On an underwater vehicle a 32 mm side tube runs parallel to the 110 mm hull, 93 mm from its axis, and this part ties the two together by welding. Its lower face lies 10 mm above the plane of both axes. In that plane two 14 mm conduits cross the gap, 33 mm ahead of and behind mid length, and the side tube has a welded seam 17 mm ahead of it. A 27 mm round motor housing crosses the side tube's axis at mid length, leaning 17° with its top toward the hull. The worst knock is 53 N sideways on that motor's duct, 55 mm below the axes. The joint lives in salt water. Yearly need: 120.

A flat plate is enough, so I laser-cut it from 2 mm 5052-H32, which welds well and resists sea water. At 10 mm height the hull and tube surfaces are 26.4 mm apart, and that is the plate's width: its lower edges touch both, and the gaps above them take the weld.

The length of 112 mm spans both conduits and bridges the tube's seam, so the seam does not carry a knock alone. A round notch of 29.5 mm diameter lets the leaning housing through. Through the plate's thickness the housing needs 27 mm / cos 17° + 2 mm x tan 17° = 28.85 mm, so at 28.7 mm it would foul the upper edge on the hull's side by 0.07 mm. At 29.5 mm it clears that edge by 0.3 mm. The notch leaves about 89 mm of plate at the tube. There the knock bends it with 53 N x 66 mm = 3.5 N m, or 59 MPa if the conduits gave no help. They do share the load, which matters because welding softens the sheet.

CAD program (build123d, mm):

```python
"""Wing: the plate between hull and side tube. X runs along the hull from mid length, Y outward from the hull's axis; Z = 0 is the lower face, 10 mm above the plane of both axes."""

import math
from build123d import *

HULL_D = 110
TUBE_D = 32
SIDE_Y = 93
WING_LENGTH, WING_THICK, WING_Z = 112, 2, 10
WING_ROOT, WING_TIP = math.sqrt((HULL_D / 2) ** 2 - WING_Z**2), SIDE_Y - math.sqrt((TUBE_D / 2) ** 2 - WING_Z**2)
CANT = 17  # lean of the motor housing, in degrees
WING_NOTCH_Y, WING_NOTCH_D = SIDE_Y - (WING_Z + WING_THICK / 2) * math.tan(math.radians(CANT)), 29.5  # the leaning housing needs 28.85

with BuildPart() as wing:
    with BuildSketch():
        with Locations((0, WING_ROOT)):
            Rectangle(WING_LENGTH, WING_TIP - WING_ROOT, align=(Align.CENTER, Align.MIN))
        with Locations((0, WING_NOTCH_Y)):
            Circle(WING_NOTCH_D / 2, mode=Mode.SUBTRACT)
    extrude(amount=WING_THICK)

result = wing.part
```
